Removable front of a sealed electronics box in a prosthetic shin. 300 a year; rain, -10 to 50 °C. Datum: a point on the rim plane's centre line; x across, y up, z inward; mm.

- Window: x ±17, y -45 to 42.5, corners R9.
- Flush with the frame's skin: z about -12.5 on the centre line, -4 to -6 at the sides.
- Foam gasket on the rim, round an opening x ±14.5, y -34.5 to 30.5.
- M3 screws at (0, -40) and (±11.5, 36), into frame threads from z 3 to 9. Between lies the rear housing's flange, z 1 to 3, with a hard 6 mm pad round each screw up to z 0; the pads limit the foam's squeeze.
- Carries a circuit board 27 × 50 × 1.2, centre y 4.5, inner face z -1; holes at (±10, 21) and (0, -17.2) for 2.2 × 6.5 tapping screws.
- Carries an M8 charging socket at y -28, with an 11 mm sealing cap, and a vibration motor 8 × 2.7 at y -10.
- Keeps a battery, front face z 7.9, x ±14, y -34 to -8, from moving forward. A foam pad behind the battery presses it forward.

One printed PA12 piece can be skin, lid and chassis at once, and at 300 a year it needs no tool.

The outline is 0.5 mm smaller than the window all round. Inside, the wall is 2 mm, and everything that needs a seat grows from it. Three 5 mm posts end at z -2.2, against the board's outer face, and have 1.8 mm pilot holes for its screws. A 9 mm pad carries the vibration motor. A 15 mm boss leaves a 4 mm panel for the charging socket, whose 2 mm flange lies in an 11.6 mm recess. The sealing cap on that flange stands about 0.8 mm proud of the skin on the centre line and 1.4 mm at its sides. The cap shuts only the socket's bore, and rain could still creep in under the flange and through the 8.3 mm hole round its thread. So the flange is bedded all round in silicone sealant when the socket is fitted, of the neutral-cure kind, which gives off no acid to corrode the contacts. What squeezes out is wiped off level with the flange, so that the cap still lies flat on it. A new socket has to be bedded afresh.

Two 4 mm prongs at x ±10.5, y -26 reach back to z 7.9 and hold the battery, so that it needs no strap and comes out once the cover is off. The wall's inner face slopes from about z -8.3 to -6.1 across each foot, so they start at z -8.4, where the whole foot is rooted in it. From z -7.5 the wall would meet only the outer 60% or so of each foot and leave a gap of up to 0.8 mm under the rest. They can't go much deeper: at the foot's outer edge the skin's outside is only about 0.1 mm further on.

The screw heads sit at z -3, in 6.4 mm counterbores. The 12 mm screws so fill the 6 mm threads and end at z 9.

CAD program (CadQuery, mm):

```python
"""Electronics cover."""

from math import cos, radians, sin, sqrt
import cadquery as cq

BREAK = 0.3
SHIN = [(210, 22, -22, 22, 0, 2, 2), (250, 24.5, -29.5, 25, 0, 2.3, 2.1), (290, 25, -34, 29.5, -3, 2.3, 2), (325, 26, -40, 33, -7, 2.4, 2.2),
        (360, 28, -45, 37, -9, 2.7, 2.1), (388, 29, -45, 39, -8, 2.7, 2.2), (410, 31.5, -44, 41.5, 0, 2.5, 2.5), (434, 34.5, -42, 45, 8, 2.2, 2.9),
        (460, 35.5, -42, 47, 11, 2.1, 3.1), (476, 34, -40, 44.5, 10, 2.1, 2.8), (490, 29, -34, 37, 7, 2.1, 2.4)]
COVER_WALL = 2
SEAM = 0.5
COVER_SCREW_L = 12
HEAD_ROOM_D = 6.4
BOX_Y, BOX_Z, BOX_LEAN = 17, 290, 5.5
WINDOW_HALF, WINDOW_YS, WINDOW_R = 17, (-45, 42.5), 9
ROOM_HALF = 14.5
ROOM_YS = (-34.5, 30.5)
ROOM_R = 3
BOX_SCREWS = [(0, -40), (11.5, 36), (-11.5, 36)]
BOX_SEAT = 3
LEDGE_T = 6
PACK_ROOM = (-7.3, 34.8)
PACK_D = 25.5
PACK_PAD_GAP = 1.4
PRONG_D, PRONG_X, PRONG_Y = 4, 10.5, -26        # two posts of the cover hold the pack against its pad
BOARD_T = 1.2
BOARD_Y = 4.5
BOARD_Z = -1
BOARD_HOLES, BOARD_POST_D = [(10, 16.5), (-10, 16.5), (0, -21.7)], 5
JACK_Y, JACK_Z, JACK_PANEL, DUST_CAP_D = -28, -9.5, 4, 11
BUZZ_D = 8
BUZZ_Y = -10
BUZZ_Z = -8.5
FAR = 60


def pegs(d, points, start, end):
    """Round bars along z between two heights."""
    return cq.Workplane("XY", origin=(0, 0, start)).pushPoints(points).circle(d / 2).extrude(end - start)


def rounded_box(half, v0, v1, r):
    """A block with round corners, centred on x = 0, from z = 0 down."""
    return cq.Workplane("XY").center(0, (v0 + v1) / 2).rect(2 * half, v1 - v0).extrude(-FAR).edges("|Z").fillet(r)


def oval(z, u0, u1, v0, v1, mid, n0, n1):
    """A closed section, widest at v = mid; n is its fullness on each side (2 an ellipse)."""
    points = []
    for k in range(24):
        c, s = cos(radians(15 * k - 90)), sin(radians(15 * k - 90))
        n, high = (n1, v1 - mid) if s > 0 else (n0, mid - v0)
        r = (abs(c) ** n + abs(s) ** n) ** (-1 / n)
        points.append(cq.Vector((u0 + u1) / 2 + (u1 - u0) / 2 * r * c, mid + high * r * s, z))
    return cq.Wire.assembleEdges([cq.Edge.makeSpline(points, periodic=True, parameters=list(range(25)))])


def even(rows, count, sizes=4):
    """Rows at even steps, on curves that pass through the given ones and never overshoot them."""
    steps = [sqrt(sum((v - u) ** 2 for u, v in zip(a[:sizes], b[:sizes]))) for a, b in zip(rows, rows[1:])]
    rates = [[(v - u) / h for u, v in zip(a, b)] for a, b, h in zip(rows, rows[1:], steps)]
    slopes = [rates[0], *([2 * p * q / (p + q) if p * q > 0 else 0 for p, q in zip(a, b)] for a, b in zip(rates, rates[1:])), rates[-1]]
    out = []
    for i in range(count):
        s, k = i * sum(steps) / (count - 1), 0
        while k < len(steps) - 1 and s > steps[k]:
            s, k = s - steps[k], k + 1
        t, h = s / steps[k], steps[k]
        out.append([(1 + 2 * t) * (1 - t) ** 2 * a + t * (1 - t) ** 2 * h * p + t * t * (3 - 2 * t) * b + t * t * (t - 1) * h * q
                    for a, b, p, q in zip(rows[k], rows[k + 1], slopes[k], slopes[k + 1])])
    return out


def shin_body(wall=0.0):
    """The skin of frame, knee cap and electronics cover, or the room that lies a wall inside it."""
    return cq.Solid.makeLoft([oval(z, wall - half, half - wall, rear + wall, front - wall, mid, n0, n1)
                              for z, half, rear, front, mid, n0, n1 in even(SHIN, 20)])


AT_BOX = cq.Location((0, BOX_Y, BOX_Z), (1, 0, 0), 90 - BOX_LEAN)
BOARD_SCREWS = [(-x, y + BOARD_Y) for x, y in BOARD_HOLES]      # the board's face looks forward
BOX_SCREW_Z, PACK_Z = BOX_SEAT + LEDGE_T - COVER_SCREW_L, PACK_ROOM[1] - PACK_PAD_GAP - PACK_D

skin, room = (cq.Workplane(obj=shin_body(wall).moved(AT_BOX.inverse)) for wall in (0.0, COVER_WALL))
hollow = (
    room.intersect(rounded_box(ROOM_HALF, *ROOM_YS, ROOM_R))
    .cut(pegs(BOARD_POST_D, BOARD_SCREWS, BOARD_Z - BOARD_T, -FAR))
    .cut(pegs(BUZZ_D + 1, [(0, BUZZ_Y)], BUZZ_Z, -FAR))
    .cut(pegs(DUST_CAP_D + 4, [(0, JACK_Y)], JACK_Z + JACK_PANEL, -FAR))
)
outside = cq.Workplane(cq.Plane((0, 0, -FAR), (-1, 0, 0), (0, 0, -1)))
result = (
    skin.intersect(rounded_box(WINDOW_HALF - SEAM, WINDOW_YS[0] + SEAM, WINDOW_YS[1] - SEAM, WINDOW_R - SEAM))
    .cut(hollow)
    .union(pegs(PRONG_D, [(PRONG_X, PRONG_Y), (-PRONG_X, PRONG_Y)], JACK_Z + 1.1, PACK_Z))      # their feet end inside the sloping wall
    .copyWorkplane(outside)
    .pushPoints(BOX_SCREWS)
    .cboreHole(2 * 1.7, HEAD_ROOM_D, FAR + BOX_SCREW_Z, FAR)
    .pushPoints([(0, JACK_Y)])        # the socket's flange is bedded here in silicone sealant
    .cboreHole(2 * 4.15, DUST_CAP_D + 2 * BREAK, FAR + JACK_Z, FAR)
    .cut(pegs(1.8, BOARD_SCREWS, BOARD_Z, BOARD_Z - 7.2))
)
```
